Where a 6.5 mm signal lead leaves a servo motor, water must be kept out to IP65, both along the lead and under the lid that it passes. The lid is 3.5 mm thick and is screwed down on a flat metal face with a 7 mm hole. Measured from that face, the lid has a round recess 11.6 mm wide and 1.0 mm deep, and above it a neck that narrows from 8.0 to 7.9 mm. The seal is threaded on the lead by hand before the lid is closed. It meets oil mist and about 110 °C; a clamp elsewhere takes the pull. Quantity: 30,000 a year.

One rubber piece can close both paths: a flange for the metal face and a collar for the lead. It is pressed in NBR, which stands oil; 110 °C is near its limit and needs an ageing test.

The flange is 11 mm wide and 1.2 mm thick in a recess of 1.0 mm, so the closed lid squeezes it by 17%. The recess is 0.3 mm wider all round, which takes most of the rubber that is squeezed out; the rest must move along the lead.

The collar is 8.2 mm outside with a 6.0 mm bore. On the 6.5 mm lead and in the 8.0 mm neck, its wall goes from 1.1 to 0.75 mm, a squeeze of about a third. That seals even if the jacket is a little thin or out of round.

The whole is 5 mm long. The collar stands about 1.5 mm out of the lid, with a rounded edge, so the lead bends against rubber and not against the lid's rim.

The part in FreeCAD (millimetres):

```python
"""Encoder grommet."""

import FreeCAD as App
import Part
from FreeCAD import Vector

LID_T = 3.5
SIGNAL_D, COLLAR_OD = 6.5, 8.2
GROMMET_D = 11
GROMMET_T = 1.2
LEAD_SQUEEZE = 0.5

bore = (SIGNAL_D - LEAD_SQUEEZE) / 2
height = LID_T + 1.5

flange = Part.makeCylinder(GROMMET_D / 2, GROMMET_T)
collar = Part.makeCylinder(COLLAR_OD / 2, height)
hole = Part.makeCylinder(bore, height + 2, Vector(0, 0, -1))
grommet = flange.fuse(collar).cut(hole).removeSplitter()

# Round the collar's outer top edge
rim = [e for e in grommet.Edges
       if isinstance(e.Curve, Part.Circle)
       and abs(e.Curve.Radius - COLLAR_OD / 2) < 1e-6
       and abs(e.Curve.Center.z - height) < 1e-6]
grommet = grommet.makeFillet(0.5, rim)

result = grommet
Part.show(result)
```
